Users free and lock the swivel of a bench vise with this nut, by hand, using a 7 mm rod that slides through it and takes 100 N at 50 mm from its axis. Measured from its seat, a 24 mm washer with an 8.4 mm bore, an M8 bolt stands 8.5 mm high and is pulled with 3.1 kN; the vise's side wall is 19 mm from the axis and starts to flare outward 31 mm up, so the nut has to stay below that. Filings and oil are everywhere, and production is 20,000 a year.

A common hex nut would need a spanner, so this is a tall barrel that carries its own lever. It is 15 mm across and 25.5 mm high, which lifts the rod above the washer and stays under the flare.

The M8 thread is tapped 12 mm deep from below, more than the 8.5 mm of bolt that enters.

The cross hole is 7.4 mm, centred at 18.5 mm, so its lower edge is 6.3 mm above the bolt's tip and the rod always slides freely. The tapping drill runs into this hole, which does no harm. Each side of the hole keeps 3.8 mm of steel.

Between its 0.6 mm chamfer and the washer's bore, the seat has about 94 mm² and bears 33 MPa. Free-cutting steel 11SMnPb30 turns, taps and drills quickly from bar. Zinc protects it.

CAD program (OpenSCAD, mm):

```openscad
// Lock nut.

$fn = 96;

TOMMY_D = 7;
HANDLE_PLAY = 0.4;
LOCK_NUT_D = 15;
LOCK_NUT_H = 25.5;
LOCK_NUT_EDGE = 0.6;
LOCK_NUT_ROUND = 1.5;
TOMMY_AT = 18.5;
M8 = 8;
M8_PITCH = 1.25;
M8_TAP_DEPTH = 12;
M8_DRILL_DEPTH = 16.5;

eps = 0.01;

// A blind tapped hole along +z, with the drill's point.
module tapped_hole(d, pitch, thread, depth) {
    core = round((d - pitch) * 10) / 10 / 2;
    rotate_extrude()
        polygon([
            [0, -eps], [d / 2, -eps], [d / 2, thread],
            [core, thread], [core, depth], [0, depth + 0.6 * core]
        ]);
}

module tommy_hole() {
    translate([0, 0, TOMMY_AT])
        rotate([0, 90, 0])
            cylinder(d = TOMMY_D + HANDLE_PLAY, h = 2 * LOCK_NUT_D, center = true);
}

// The turned blank, chamfered at the bottom and rounded at the top.
module blank() {
    r = LOCK_NUT_D / 2;
    rotate_extrude()
        polygon(concat(
            [[0, 0], [r - LOCK_NUT_EDGE, 0], [r, LOCK_NUT_EDGE]],
            [for (i = [0 : 24])
                let (a = i * 90 / 24)
                [r - LOCK_NUT_ROUND + LOCK_NUT_ROUND * cos(a),
                 LOCK_NUT_H - LOCK_NUT_ROUND + LOCK_NUT_ROUND * sin(a)]],
            [[0, LOCK_NUT_H]]
        ));
}

module nut() {
    difference() {
        blank();
        tapped_hole(M8, M8_PITCH, M8_TAP_DEPTH, M8_DRILL_DEPTH);
        tommy_hole();
    }
}

nut();
```
